The camera at the wrist of a rented robot arm gets knocked against benches, so it needs a hard housing. The weight sits far out on the arm: 30 g is the limit.

Datum: the lens axis and the housing's front face. The camera board is 28 x 24 x 1 mm, with M2 screws 11.5 mm to each side of the axis. A lens block 8.5 mm square stands 4.2 mm in front of it, and the round lens, 4.6 mm across, stands 1.5 mm further out. The plug's socket behind it is 2.9 mm high, and the cable's cores need room to turn behind the board, below that socket. A flat 1 mm cover, fixed with M2 screws, closes the back and lets the cable out.

The housing stands on a 2 mm shelf, 18 mm below the axis. Two M2.5 screws, 6 mm long, come up through the shelf 5 mm to each side and 5.5 mm behind the front face. Stay within 50 x 42 x 14 mm. Yearly need: 1,000.

A solid-walled box takes knocks and holds threads, and 1,000 a year does not pay for a die. The shell is therefore milled from 6061-T6 bar in three set-ups, at 43 x 36 x 11 mm and about 26 g.

The pocket has two steps. The upper one, 36 x 29 mm and 5 mm deep, takes the board and its plug. The lower one, 16 mm wide, goes down to 9.5 mm for the lens block and leaves a 1.5 mm front with a 5 mm eye. Its corners have a 3.5 mm radius, which a 6 mm cutter can make.

The upper pocket's 5 mm corners leave at least 1.5 mm of metal round the cover's M2 threads. The board's own threads are 3.8 mm deep in a 6 mm floor.

The bottom wall is 4.5 mm thick against 2.5 at the top, because the shelf screws reach 4 mm into it.

The model, in CadQuery:

```python
"""Camera shell. The face with the eye lies on z = 0, the open back is up, and the bottom wall is at -y."""

import cadquery as cq

PITCHES = {2: 0.4, 2.5: 0.45, 3: 0.5, 4: 0.7}
SHELF_SCREW = 5
CAMERA_W = 43
CAMERA_H = 36
CAMERA_DEEP = 11
CAMERA_EYE, CAMERA_R, CAMERA_EDGE = 5, 1, 0.4
ROOM_W, ROOM_FLOOR, ROOM_ROOF, ROOM_DEEP, ROOM_R = 36, 4.5, 2.5, 5, 5
ROOM_H, ROOM_Y = CAMERA_H - ROOM_FLOOR - ROOM_ROOF, (ROOM_FLOOR - ROOM_ROOF) / 2
WELL_W, WELL_DEEP, WELL_R = 16, 9.5, 3.5
MODULE_SCREWS = [(-11.5, 0), (11.5, 0)]
MODULE_THREAD = 3.8
LID_INSET, LID_THREAD = 2.7, 4
LID_SCREWS = [(i * (CAMERA_W / 2 - LID_INSET), j * (CAMERA_H / 2 - LID_INSET)) for i in (-1, 1) for j in (-1, 1)]

shell = (
    cq.Workplane("XY")
    .box(CAMERA_W, CAMERA_H, CAMERA_DEEP, centered=(True, True, False))
    .edges("|Z")
    .fillet(CAMERA_R)
    .faces("<Z")
    .edges()
    .chamfer(CAMERA_EDGE)
)

for wide, deep, radius in ((ROOM_W, ROOM_DEEP, ROOM_R), (WELL_W, WELL_DEEP, WELL_R)):
    pocket = (
        cq.Workplane("XY", origin=(0, ROOM_Y, CAMERA_DEEP - deep))
        .box(wide, ROOM_H, deep, centered=(True, True, False))
        .edges("|Z")
        .fillet(radius)
    )
    shell = shell.cut(pocket)

shell = shell.copyWorkplane(cq.Workplane("XY", origin=(0, 0, CAMERA_DEEP))).pushPoints([(0, 0)]).hole(CAMERA_EYE)

for places, top, deep in ((LID_SCREWS, CAMERA_DEEP, LID_THREAD), (MODULE_SCREWS, CAMERA_DEEP - ROOM_DEEP, MODULE_THREAD)):
    shell = (
        shell.copyWorkplane(cq.Workplane("XY", origin=(0, 0, top)))
        .pushPoints(places)
        .hole(2, deep)
        .pushPoints(places)
        .hole(1.6, deep + 1.5 * PITCHES[2])
    )

shell = (
    shell.copyWorkplane(cq.Workplane("XZ", origin=(0, -CAMERA_H / 2, CAMERA_DEEP / 2)))
    .pushPoints([(side * SHELF_SCREW, 0) for side in (-1, 1)])
    .hole(2.5, ROOM_FLOOR + 1)
)

result = shell
```
